A battery tray hangs between two welded bulkheads. So that it can be lowered in, it is made short, which leaves a gap of about 3 mm at each end that varies with the welding. Something must fill the gap before the screws are tightened, or they would pull the tray's wall out of shape.

At each end three M8 screws pass through the tray's wall into the bulkhead, at -280, 0 and +280 mm from the middle, all on one level. The wall is 750 mm wide and its top edge is 20 mm above the screws; the bulkhead's is 118 mm above them. Access is only from above, with the screws already started loosely. Tray and batteries weigh 110 kg, shared by six screws. The bay is dry. We need 60 a year.

The filler has to go in past screws that are already there, so its holes must be open. I make a strip with three slots that run out through its lower edge; it drops from above until the slots' round ends surround the screws.

The slots are 11 mm wide, which gives an M8 screw 1.5 mm to each side. The strip is 620 mm long, so it backs all three screws, and reaches 12 mm below them and 36 mm above, 48 mm in all. Its top edge is therefore drawn 16 mm above the tray's wall, and stands 14.5 mm above it once the strip has sunk 1.5 mm on to the screws. A strip 36 mm high would show only 2.5 mm, which is not enough to draw it out again: the bulkhead lies right behind it, so pliers find no room for a jaw. The taller strip has room for two M5 threaded holes, 29 mm above the screws and 140 mm to each side of the middle. With the strip sunk, their lower edges lie 5 mm above the tray's wall. A hook would meet the bulkhead after 3 mm and slip out, but an M5 screw turned into each hole from the tray's side makes a handle to lift the strip by.

It is laser-cut from galvanised sheet, 3 mm thick for the nominal gap. The two small holes are cut at 4.2 mm and tapped M5. The same outline can be cut from other gauges to suit a frame. Once clamped, it is squeezed, and passes the tray's weight on to the bulkhead by friction, about 180 N at each screw. Plain sheet steel is enough for that.

The part in CadQuery (millimetres):

```python
"""Tray shim. Chosen to fill the gap to the bulkhead, and dropped over the loose screws. Origin at their height."""

import cadquery as cq

CLEAR = {3: 3.4, 4: 4.5, 5: 5.5, 6: 6.6, 8: 9, 10: 11, 12: 13.5, 16: 17.5}
TRAY_HOLES = [(y, 230) for y in (-280, 0, 280)]
TRAY_SHIM, TRAY_SHIM_DROP = (620, 48, 3), 12
LIFT_HOLES, LIFT_CORE = [(-140, 29), (140, 29)], 4.2  # tapped M5, clear above the tray's wall, for two screws to lift it out by

shim = (
    cq.Workplane("XY", origin=(0, TRAY_SHIM[1] / 2 - TRAY_SHIM_DROP, 0))
    .box(*TRAY_SHIM, centered=(True, True, False))
    .edges("|Z")
    .fillet(4)
    .faces(">Z")
    .workplane(origin=(0, 0, 0))
    .pushPoints([(y, -TRAY_SHIM_DROP) for y, _ in TRAY_HOLES])
    .slot2D(2 * TRAY_SHIM_DROP + CLEAR[10], CLEAR[10], 90)
    .cutThruAll()
    .pushPoints(LIFT_HOLES)
    .hole(LIFT_CORE)
)

result = shim
```
